Design the passage that leads food powder from a hopper into a screw conveyor's tube.

- Datum: the tube's axis, with z measured up the tube from its foot.
- Below: a tube of 114 mm outside diameter and 2 mm wall. Its inlet is an oblong with round ends, 106 wide and 182 long, centred at z = 110.
- Above: the hopper's flat outlet wall, 1.5 mm thick. Its underside is 109 mm from the axis at z = 110, and rises away from the tube by 1.8° toward higher z. Its opening is an oblong 110 wide with its end centres 76 apart.
- Load: the product's weight only, up to 0.9 kg per litre.
- No ledge may hold much product, and all joints must be watertight and fit for food.
- 300 a year.

Both openings are oblongs with round ends, so the throat is an oblong sleeve between them: 110 mm wide inside, with its end centres 76 mm apart. It stands only 2 mm outside the tube's opening all round; the weld must fill the narrow groove that this leaves along the flanks.

It is 2 mm 304, the same as the tube's wall, so both sides of that weld take heat alike. One strip is cut flat by laser with the tube's saddle along one edge and the 1.8° slope along the other. The two ends are rolled, and a single seam closes it.

The straight flanks come down past the tube's crown and meet it 15 mm above its axis. The laser cuts the saddle square to the sheet, which leaves an open wedge outside for the weld. The seams are polished after welding.

The model, in CadQuery:

```python
"""Throat. Oblong saddle, rolled from one strip, between the tube (along x) and the outlet wall.

The origin is on the tube's axis, at the brief's z = 110. Here x runs down the tube, toward its foot,
and z points from the axis to the outlet wall.
"""

import cadquery as cq

SHEET = 1.5
RIM_Z = 935
SLOPE, FOOT = 42, (-73, 0, 462)
AXIS = cq.Location(FOOT) * cq.Location((0, 0, 0), (0, 1, 0), SLOPE - 90)
TUBE_D = 114
TUBE_WALL = 2
TUBE_R, BORE_R = TUBE_D / 2, TUBE_D / 2 - TUBE_WALL
THROAT_Z, THROAT_RUN = 110, 76
MOUTH_X = 355
DEPTH = 395
COLLAR = 55
SEAM = 0.15


def slope_plane(reach, tip_reach):
    """The inner face of a wall's slope, x pointing down it from the collar."""
    return cq.Plane(
        origin=(-reach, 0, -COLLAR),
        xDir=(reach - tip_reach, 0, COLLAR - DEPTH),
        normal=(DEPTH - COLLAR, 0, reach - tip_reach),
    )


THROAT = AXIS * cq.Location((0, 0, THROAT_Z), (0, 1, 0), 90)
THROAT_TOP = cq.Plane(
    THROAT.inverse
    * cq.Location((0, 0, RIM_Z))
    * cq.Location(slope_plane(MOUTH_X, 0))
    * cq.Location((0, 0, -SHEET - SEAM))
)

above = cq.Workplane(THROAT_TOP).rect(4 * DEPTH, 4 * DEPTH).extrude(DEPTH)
tube = cq.Workplane("YZ").circle(TUBE_R).extrude(TUBE_D, both=True)
room = (
    cq.Workplane("XY")
    .slot2D(THROAT_RUN + 2 * BORE_R, 2 * BORE_R)
    .extrude(DEPTH)
    .cut(above)
    .cut(tube)
)

sides = room.faces().filter(lambda f: abs(f.normalAt().z) < 0.01)
throat = cq.Workplane("XY").newObject([face.thicken(TUBE_WALL) for face in sides.vals()]).combine()

result = throat
```
